Design the link that takes one phase from a 225 A main breaker to its bus bar in a three-phase, 240 V load center. Three of them stand side by side, 38.1 mm apart.

Measured from the centre of the bus bar's stud, at the bar's face, towards the breaker:

- Bus bar: tinned aluminium, at least 33 mm wide, ending at 12 mm; its stud is 1/4-20
- Breaker terminal: silver-plated copper pad, 25 x 25 mm, centred at 48 mm and standing 8 mm higher than the bar, tapped 3/8-16
- Breaker case: starts at 32 mm; the terminal's pocket is 26 mm wide and ends at 61 mm
- Air between neighbouring phases: at least 19 mm
- Load: 225 A continuous, 10 kA in a fault
- Surroundings: inside a rainproof outdoor box, where the air can be damp
- Quantity: 30,000 a year

The air gap sets the width. Poles 38.1 mm apart, less the 19 mm required, leave 19.1 mm, but only for straps that sit true.

The play round the stud and the screw lets a strap lie askew, with its corners up to 0.5 mm out of line, so two neighbours 19 mm wide could come within 18.1 mm, 0.9 mm too near. The strap is therefore 18 mm wide: the gap is 20.1 mm between straps that sit true, and stays above 19 mm between askew ones.

With 5 mm of thickness the section is 90 mm² and carries 225 / 90 = 2.5 A/mm². That is over the 2.35 I allow in aluminium but well under the 3.5 I allow in copper, so the strap is copper. Tin keeps the copper from corroding the aluminium bar in damp air.

A joggle takes up the 8 mm step. Its bends, 5 mm inside radius, start 1 mm past the bar's end and finish 1 mm before the breaker's case, so both ends lie flat on their seats. A progressive die pierces, trims and forms it.

The holes, 7 and 10.2 mm, clear the stud and the screw. They narrow the strap only where it lies on its neighbours and part of the current has already crossed. Temperature rise and the 10 kA fault remain to be tested.

The model, in OpenSCAD:

```openscad
// Connecting strap. The origin lies 12 mm below the bar's face, under the centre of its stud; y runs towards the breaker and z up from the bar.

$fn = 96;

QUARTER_CLEAR = 7;
THREE_EIGHTHS_CLEAR = 10.2;
BREAKER_Z = 806;
TERMINAL = 73;
TERMINAL_TOP = 20;
SHEET_T = 1;
BAR_T = 3;
WALL = 2.5;
TONGUE = SHEET_T + BAR_T;
DECK = TONGUE + 2 * WALL;
BAR_TOP = DECK + BAR_T;
STUD_Z = 685;
STRAP_W = 18;  // leaves the air gap even between straps that lie askew
STRAP_T = 5;
STRAP_END = 11;
STRAP_RAMP = [15, 29];
STRAP_SPAN = BREAKER_Z - TERMINAL - STUD_Z;
eps = 0.01;

function heading(a, b) = atan2(b.y - a.y, b.x - a.x);
function normal(a) = [-sin(a), cos(a)];

// Arc around the corner b, at distance d to the left of a middle line of radius r.
function bend(a, b, c, d, r) =
    let (
        from = heading(a, b),
        to = heading(b, c),
        side = sign(to - from),
        n = normal(from),
        m = normal(to),
        centre = b + side * r * (n + m) / (1 + n * m),
        steps = ceil($fn * abs(to - from) / 360)
    )
    [for (i = [0 : steps]) centre + (d - side * r) * normal(from + (to - from) * i / steps)];

// One face of the sheet, at distance d to the left of the middle line.
function edge(points, d, r) =
    let (last = len(points) - 1)
    [
        points[0] + d * normal(heading(points[0], points[1])),
        for (i = [1 : last - 1]) each bend(points[i - 1], points[i], points[i + 1], d, r),
        points[last] + d * normal(heading(points[last - 1], points[last]))
    ];

// Bent sheet along a middle line in the YZ plane, from start to end along x.
module strip(points, start, end, t, r) {
    upper = edge(points, t / 2, r + t / 2);
    lower = edge(points, -t / 2, r + t / 2);
    translate([start, 0, 0])
        rotate([90, 0, 90])
            linear_extrude(end - start)
                polygon(concat(lower, [for (i = [len(upper) - 1 : -1 : 0]) upper[i]]));
}

module hole(r) {
    translate([0, 0, BAR_TOP - eps])
        cylinder(r = r, h = TERMINAL_TOP + STRAP_T - BAR_TOP + 2 * eps);
}

STRAP_SECTION = [
    for (p = [
        [-STRAP_END, BAR_TOP],
        [STRAP_RAMP[0], BAR_TOP],
        [STRAP_RAMP[1], TERMINAL_TOP],
        [STRAP_SPAN + STRAP_END, TERMINAL_TOP]
    ]) [p.x, p.y + STRAP_T / 2]
];

module strap() {
    difference() {
        strip(STRAP_SECTION, -STRAP_W / 2, STRAP_W / 2, STRAP_T, STRAP_T);
        hole(QUARTER_CLEAR / 2);
        translate([0, STRAP_SPAN, 0])
            hole(THREE_EIGHTHS_CLEAR / 2);
    }
}

strap();
```
